Visitors see a robot's face as one dark, flat front, and this part fills that front between a touch glass, two camera lenses and the white frame. Measured from the glass's centre, the frame's recess is a rounded square that reaches 104.4 mm up, 108.4 mm down and 114.4 mm to each side, 2.5 mm deep; the glass is 138 mm high and 184 mm wide and flush with the frame, and the lenses, 8 mm across, stand 88 mm up, 4 mm to one side and 14 mm to the other. It is touched all day and wiped with a soapy cloth, and 1,000 are needed a year.

The part is flat, glossy and black, so sheet acrylic gives the finish without a mould. A laser cuts the outline and all openings in one go, and leaves smooth edges.

The recess is 2.5 mm deep. I fill it with 2 mm of acrylic on 0.5 mm of foam tape, which brings the front flush with frame and glass and needs no screws in the face.

The outline stays 0.4 mm inside the recess. Round the glass I leave 1.2 mm, so the panel never presses on its edge, and the opening's corners have a 2 mm radius. The lens holes are 8.4 mm, which is 0.2 mm of air round each lens. That is less than the outline's 0.4 mm of play, so a panel that is stuck down before the camera goes in, as the assembly order now has it, can foul a lens. That order must change: with the camera screwed in first, its lenses stand 2 mm out of the recess's floor, and centre the panel before the tape grips.

The narrowest strips are about 9 mm at the upper corners of the glass opening, and 9.6 mm between the two lens holes. Both are wide enough to handle while the tape is put on.

CAD program (FreeCAD, mm):

```python
"""Face panel. x points up the face, y to the robot's left and z to the back, from the front at z = 0. The glass's centre is at x = 19, y = 0."""

import math
import FreeCAD as App
import Part
from FreeCAD import Vector

UP = Vector(0, 0, 1)
FACE_PANEL = (-89, 123, 114, 3.3)
PANEL_T = 2
SCREEN_V = 19
SCREEN_W = 184
SCREEN_H = 138
GLASS_ROOM = 1.2
CAMERA_V = 107
LENS_Y = (-4, 14)
LENS_D = 8


def girth(x0, x1, half, n):
    """24 points round a section that is widest at mid, from its +x end by its +y side."""
    mid, points = (x0 + x1) / 2, []
    for k in range(24):
        c, s = math.cos(k * math.pi / 12), math.sin(k * math.pi / 12)
        r = (abs(c) ** n + abs(s) ** n) ** (-1 / n)
        points.append(Vector(mid + c * r * (x1 - mid if c > 0 else mid - x0), half * s * r, 0))
    return points


def loop(points):
    curve = Part.BSplineCurve()
    curve.interpolate(Points=points, PeriodicFlag=True, Parameters=[float(k) for k in range(len(points) + 1)])
    return Part.Wire([curve.toShape()])


def holes(points, d, depth):
    """Cutters for round holes."""
    return [Part.makeCylinder(d / 2, depth, Vector(x, y, 0)) for x, y in points]


thickness = PANEL_T

sheet = Part.Face(loop(girth(*FACE_PANEL))).extrude(UP * thickness)

height, width = SCREEN_H + 2 * GLASS_ROOM, SCREEN_W + 2 * GLASS_ROOM
screen = Part.makeBox(height, width, thickness, Vector(SCREEN_V - height / 2, -width / 2, 0))
screen = screen.makeFillet(2, [e for e in screen.Edges if e.BoundBox.ZLength > thickness / 2])

result = sheet.cut([screen] + holes([(CAMERA_V, y) for y in LENS_Y], LENS_D + 0.4, thickness))
Part.show(result)
```
